We need 1,000 a year of the small gear on the motor that swings a robot's turret. All distances run from the motor's mounting face.
- Motor shaft: 28 mm, from a collar that ends at 6 mm to the shaft's end at 80. Its key, 8 mm wide, lies from 13 to 53 and stands 3 mm proud.
- Mating wheel: module 2.5, 98 teeth, 20° pressure angle, from 62 to 82 mm, its axis 150 mm away. It is cut 0.14 mm thin; this gear should be too.
- Room: a well 100 mm wide down to 38 mm, narrowing to 70 wide at 52 mm, with its floor at 88.
- Torque: 23.5 N m steady, 45 N m at peak, both ways, at up to 3,900 rpm.
- It runs in grease and must not creep along the shaft.

The centre distance settles the teeth: 2 × 150 / 2.5 − 98 = 22. The peak puts 45 / 0.0275 = 1.6 kN on a tooth, about 100 MPa at its root over the wheel's 20 mm. That is light for case-hardened 16MnCr5; the hard skin is there for wear.

The teeth are 22 mm wide, so they overlap the wheel by 1 mm at each end. A 46 mm shank carries them out from the collar. It is thinner than the 48.75 mm root circle, so the hob runs out freely. The 60 mm tip clears the narrow well by 5 mm.

The blank is turned 77 mm long, the keyway broached right through and the teeth hobbed. After hardening the bore is ground and the teeth stay as quenched. An M5 set screw, 8 mm from the collar end and a quarter turn from the keyway, stops it creeping.

The model, in build123d:

```python
"""Swing pinion. z = 0 is its end on the shaft's collar, 6 mm from the motor's mounting face; z runs away from the motor."""

import math
from collections import namedtuple
from build123d import *

FAR = (0, 1, 0)
LEAD_IN = 0.5
LIGHT_PRESS = 0.01
PITCH = {3: 0.5, 4: 0.7, 5: 0.8, 6: 1, 8: 1.25, 10: 1.5, 12: 1.75, 16: 2}  # ISO 261 coarse
Key = namedtuple("Key", "width height length sunk form", defaults=("A",))  # DIN 6885: form A has round ends, B square ones
LARGE_KEY = Key(8, 7, 40, 4)
SMALL_KEY = Key(5, 5, 20, 3)
ROLL_KEY, TUBE_KEY = Key(14, 6, 28, 4), Key(8, 5, 22, 3.1)  # the low keys of DIN 6885-3, for hollow shafts
CHEEK_KEY = Key(4, 4, 14, 2.5, "B")
Bearing = namedtuple("Bearing", "number bore outside width grams")  # ISO 15
ROLL_BEARING = Bearing(6812, 60, 78, 10, 105)
BEND_BEARING, TURN_BEARING = Bearing(6808, 40, 52, 7, 33), Bearing(6805, 25, 37, 7, 22)
CROSS_BEARING = Bearing(6001, 12, 28, 8, 22)
Circlip = namedtuple("Circlip", "shaft thick groove width edge back lug wide gap hole grams")  # DIN 471
PINION_CLIP = Circlip(25, 1.2, 23.9, 1.3, 1.7, 3, 4.4, 4, 4.2, 2, 1.8)
Plug = namedtuple("Plug", "thread pitch height reach amps")  # angled circular motor plugs; height and reach place the cable's mouth
SMALL_PLUG = Plug(23, 1, 15, 30, 30)
POWER_PLUG = Plug(40, 1.5, 23, 55, 70)
Motor = namedtuple("Motor", "rating side flange pilot circle screw shaft reach key stator brake encoder kg plug")
SWING_MOTOR = Motor("3.7 kW 23.5 N m", 180, 18, 114.3, 200, 12, 28, 80, LARGE_KEY, 145, 50, 45, 21, POWER_PLUG)
WRIST_MOTOR = Motor("1 kW 3.2 N m", 90, 9, 80, 100, 6, 16, 40, SMALL_KEY, 105, 40, 35, 5, SMALL_PLUG)
MOTOR_COLLAR = 6
Reducer = namedtuple("Reducer", "name ratio flange thick body height case_circle case_screws out_circle out_screws pilot crank sun kg outlet_at clamp_at")
SWING_REDUCER = Reducer("hollow cycloidal reducer 1960 N m", 29, 372, 40, 320, 95, 344, 12, 220, 12, 150, 98, 124, 54, 270, ())
Gear = namedtuple("Gear", "module teeth width")  # 20 degree involute
SWING_PINION = Gear(2.5, 22, 22)
ROLL_PINION, ROLL_WHEEL = Gear(1.5, 24, 18), Gear(1.5, 76, 16)
BEND_PINION, BEND_WHEEL = Gear(1.5, 30, 18), Gear(1.5, 70, 16)
TURN_PINION, TURN_WHEEL = Gear(1.5, 36, 16), Gear(1.5, 64, 14)
CHEEK_PINION, CHEEK_WHEEL = Gear(1.5, 36, 12), Gear(1.5, 68, 12)
BACKLASH = {2.5: 0.14, 1.5: 0.1, 2: 0.06}  # on each gear, by module: the spur gears' teeth stay as they are quenched, the mitres' are lapped


def tip(gear):
    return gear.module * (gear.teeth + 2)


DECK = 160
TURRET_FOOT = DECK + SWING_REDUCER.height
PEDESTAL_TOP = 360
CENTRE_WHEEL_AT = TURRET_FOOT + 23  # on the reducer's input sleeve
CASE_BACK = -130
PLATE_THICK = 18
SLEEVE_END = -65
CHEEK_GEARS = -71
Shaft = namedtuple("Shaft", "outside bore front rear key")
ROLL_SHAFT, BEND_SHAFT, TURN_SHAFT = Shaft(45, 34, 226, 831, ROLL_KEY), Shaft(28, 20, 140, 859, TUBE_KEY), Shaft(15, 0, 104, 899, SMALL_KEY)
PINION_BEARING_AT = -230  # the rear face of the bearings that carry the far ends of the roll and bend pinions


def facing(point, way):
    """The plane through a point that looks along an axis. Its own x is the part's x, or y if it looks along x."""
    return Plane(point, x_dir=(0, 1, 0) if way[0] else (1, 0, 0), z_dir=way)


def polar(radius, degrees):
    return radius * math.cos(math.radians(degrees)), radius * math.sin(math.radians(degrees))


def corners_of(width, height, radius=None, at=(0, 0)):
    return [(at[0] + a * width / 2, at[1] + b * height / 2, *([] if radius is None else [radius])) for a, b in ((1, 1), (-1, 1), (-1, -1), (1, -1))]


def blended(corners):
    """For each corner (x, y, radius) of a closed outline: where its arc starts and ends, its centre and its turn."""
    arcs = []
    for before, corner, after in zip([corners[-1], *corners], corners, [*corners[1:], corners[0]]):
        p, radius = Vector(corner[:2]), corner[2] if len(corner) > 2 else 0
        a, b = (Vector(before[:2]) - p).normalized(), (Vector(after[:2]) - p).normalized()
        half = math.radians(a.get_angle(b)) / 2
        arcs.append((p + a * (radius / math.tan(half)), p + b * (radius / math.tan(half)),
                     p + (a + b).normalized() * (radius / math.sin(half)) if radius else p, 1 if a.cross(b).Z < 0 else -1))
    return arcs


def outline(plane, corners):
    """A face with rounded corners."""
    arcs, edges = blended(corners), []
    for (start, end, centre, _), following in zip(arcs, [*arcs[1:], arcs[0]]):
        if (start - end).length > 1e-6:
            middle = centre + ((start + end) / 2 - centre).normalized() * (start - centre).length
            edges.append(Edge.make_three_point_arc(start, middle, end))
        if (following[0] - end).length > 1e-6:
            edges.append(Edge.make_line(end, following[0]))
    face = Face(Wire(edges))
    return plane * (face if face.normal_at().Z > 0 else -face)


def turn(plane, profile, mode=Mode.ADD):
    """Revolves a profile of (radius, height, blend) about the plane's normal."""
    half = Plane(plane.origin, x_dir=plane.x_dir, z_dir=-plane.y_dir)
    return revolve(outline(half, profile), Axis(plane.origin, plane.z_dir), mode=mode)


def rod(plane, diameter, start, end, bore=0, mode=Mode.ADD):
    return turn(plane, [(bore / 2, start), (diameter / 2, start), (diameter / 2, end), (bore / 2, end)], mode)


def prism(plane, corners, start, end, mode=Mode.ADD):
    return extrude(outline(plane.offset(start), corners), end - start, dir=plane.z_dir, mode=mode)


class Holes(namedtuple("Holes", "name plane spots d depth thread pitch sink above reamed", defaults=(0, 0, None, 0, False))):
    """Drilled holes. thread: tapped depth; sink: (diameter, metal above the plane) of a spot face; above: metal over the plane."""

    @property
    def drill(self):
        return round((self.d - self.pitch) * 10) / 10 if self.thread else self.d

    def places(self, lift=0):
        return [self.plane.location * Pos(x, y, lift) for x, y in self.spots]

    def cut(self):
        r, core = self.d / 2, self.drill / 2
        steps = [(core, -self.thread), (r, -self.thread)] if 0 < self.thread < self.depth else []
        mouth = [(r, 0), (self.sink[0] / 2, 0), (self.sink[0] / 2, self.sink[1]), (0, self.sink[1])] if self.sink else [(r, self.above), (0, self.above)]
        shape = [(0, -self.depth), (core if steps else r, -self.depth), *steps, *mouth]
        hole = Solid.revolve(outline(Plane.XZ, shape), 360, Axis.Z)
        add([place * hole for place in self.places()], mode=Mode.SUBTRACT)

    def threads(self):
        return [{"male": False, "d": self.d, "pitch": self.pitch, "from": list(a.position), "to": list(b.position)}
                for a, b in zip(self.places(), self.places(-self.thread))] if self.thread else []


def machine(features):
    for feature in features:
        feature.cut()


class Round(namedtuple("Round", "outside inside sharp bevel", defaults=((), (), LEAD_IN))):
    """A turned piece along z from 0: its steps as (diameter, where the step ends), outside and inside, the heights of shoulders without a chamfer, and the chamfer on its top rim."""

    @property
    def length(self):
        return self.outside[-1][1]

    def line(self, inside=False):
        """The (radius, z) points of one side, with lead-in chamfers on its outer corners."""
        steps, way, points = self.inside if inside else self.outside, -1 if inside else 1, []
        starts = [0, *(end for _, end in steps)]
        for k, (d, end) in enumerate(steps):
            for z, other, along in ((starts[k], k - 1, 1), (end, k + 1, -1)):
                drop = way * (d - steps[other][0]) / 2 if 0 <= other < len(steps) else 9
                edge = self.bevel if z == self.length and not inside else LEAD_IN
                broken = [(d / 2 - way * edge, z), (d / 2, z + along * edge)][::along]
                points += broken if d and z not in self.sharp and drop > 1.5 * LEAD_IN and end - starts[k] > 2 * LEAD_IN else [(d / 2, z)]
        return points or [(0, 0), (0, self.length)]

    def profile(self):
        return self.line() + self.line(True)[::-1]


class Groove(namedtuple("Groove", "name shaft d start width")):
    """A groove round a shaft along z."""

    def cut(self):
        rod(Plane.XY, self.shaft + 1, self.start, self.start + self.width, self.d, Mode.SUBTRACT)


def clip_groove(clip, start):
    return Groove("circlip groove", clip.shaft, clip.groove, start, clip.width)


def gap_outline(module, teeth):
    """One flank of an involute tooth gap that lies about +x, from root to past the tip."""
    pitch, angle = module * teeth / 2, math.radians(20)
    base, root = pitch * math.cos(angle), pitch - 1.25 * module
    half = (math.pi * module + 2 * BACKLASH[module]) / 4 / pitch - math.tan(angle) + angle
    rolled = lambda r: math.sqrt(r * r / base**2 - 1) - math.acos(base / r) if r > base else 0
    radii = [root + 2.4 * module * k / 6 for k in range(7)]
    return [polar(r, math.degrees(half + rolled(r))) for r in radii]


def gap_face(flank):
    other = [(x, -y) for x, y in flank]
    return Face(Wire([Edge.make_spline([Vector(p) for p in flank]), Edge.make_line(flank[-1], other[-1]),
                      Edge.make_spline([Vector(p) for p in other[::-1]]), Edge.make_line(other[0], flank[0])]))


def cut_teeth(gear, start):
    """Spur teeth with one tooth on +x."""
    gap = Solid.extrude(Pos(0, 0, start) * gap_face(gap_outline(gear.module, gear.teeth)), (0, 0, gear.width))
    add([Rot(0, 0, (k + 0.5) * 360 / gear.teeth) * gap for k in range(gear.teeth)], mode=Mode.SUBTRACT)


def keyway_top(bore, key):
    return bore / 2 + key.height - key.sunk + 0.3


def cut_hub_keyway(bore, key, start, end):
    top = keyway_top(bore, key)
    prism(Plane.XY, corners_of(top, key.width, at=(top / 2, 0)), start, end, Mode.SUBTRACT)


def set_screw_hole(hub, bore, z):
    return Holes("set screw", facing((0, hub / 2, z), FAR), [(0, 0)], 5, (hub - bore) / 2 + 2, (hub - bore) / 2 + 2, PITCH[5])


Wheel = namedtuple("Wheel", "blank gear teeth_at bore key set_screw groove", defaults=(None,))
TURN_JOURNAL = TURN_BEARING.bore + LIGHT_PRESS


def pinion(gear, motor, shank, teeth_end):
    """A motor pinion whose teeth end so far from the motor's face."""
    length = teeth_end - MOTOR_COLLAR
    blank = Round([(shank, length - gear.width), (tip(gear), length)], [(motor.shaft, length)])
    return Wheel(blank, gear, length - gear.width, motor.shaft, motor.key, set_screw_hole(shank, motor.shaft, 8))


def long_pinion(gear, teeth_end):
    """A wrist motor's pinion that carries a bearing between a shoulder and a circlip; the outer ring floats in the gear case's front wall."""
    short, shank = pinion(gear, WRIST_MOTOR, 30, teeth_end), CASE_BACK + PLATE_THICK - PINION_BEARING_AT - MOTOR_COLLAR
    groove = clip_groove(PINION_CLIP, shank + TURN_BEARING.width)
    length = groove.start + groove.width + PINION_CLIP.edge
    outside = [*short.blank.outside, (short.blank.outside[0][0], shank), (TURN_JOURNAL, length)]
    return short._replace(blank=Round(outside, [(short.bore, WRIST_MOTOR.reach), (short.bore + 1, length)]), groove=groove)


def shaft_wheel(gear, shaft, journal, hub, hub_end, nested):
    """A wheel on a long shaft: its journal in front, and the next shaft's bearing sunk in its back."""
    end = hub_end + gear.width
    inside = [(shaft.outside, end - nested.width - 1), (nested.outside - 4, end - nested.width), (nested.outside, end)]
    blank = Round([(journal.bore + LIGHT_PRESS, journal.width), (hub, hub_end), (tip(gear), end)], inside)
    return Wheel(blank, gear, hub_end, shaft.outside, shaft.key, set_screw_hole(hub, shaft.outside, journal.width + 6))


def cheek_gear(gear):
    hub = SLEEVE_END - CHEEK_GEARS
    return Wheel(Round([(20, hub), (tip(gear), hub + gear.width)], [(CROSS_BEARING.bore, hub + gear.width)]), gear, hub, CROSS_BEARING.bore, CHEEK_KEY, None)


WHEELS = {
    "Swing pinion": pinion(SWING_PINION, SWING_MOTOR, 46, PEDESTAL_TOP - CENTRE_WHEEL_AT + 1),
    "Roll pinion": long_pinion(ROLL_PINION, 91),
    "Bend pinion": long_pinion(BEND_PINION, 63),
    "Turn pinion": pinion(TURN_PINION, WRIST_MOTOR, 30, 37),
    "Roll wheel": shaft_wheel(ROLL_WHEEL, ROLL_SHAFT, ROLL_BEARING, 66, 50, BEND_BEARING),
    "Bend wheel": shaft_wheel(BEND_WHEEL, BEND_SHAFT, BEND_BEARING, 46, 19, TURN_BEARING),
    "Turn wheel": Wheel(Round([(TURN_JOURNAL, 7), (30, 17), (tip(TURN_WHEEL), 31), (30, 35), (TURN_JOURNAL, 42)], [(TURN_SHAFT.outside, 42)]),
                        TURN_WHEEL, 17, TURN_SHAFT.outside, TURN_SHAFT.key, set_screw_hole(30, TURN_SHAFT.outside, 12)),
    "Cheek wheel": cheek_gear(CHEEK_WHEEL),
    "Cheek pinion": cheek_gear(CHEEK_PINION),
}
wheel = WHEELS["Swing pinion"]

with BuildPart() as gear:
    turn(Plane.XY, wheel.blank.profile())
    cut_teeth(wheel.gear, wheel.teeth_at)
    cut_hub_keyway(wheel.bore, wheel.key, 0, wheel.blank.length)
    machine(filter(None, (wheel.set_screw, wheel.groove)))

result = gear.part
```
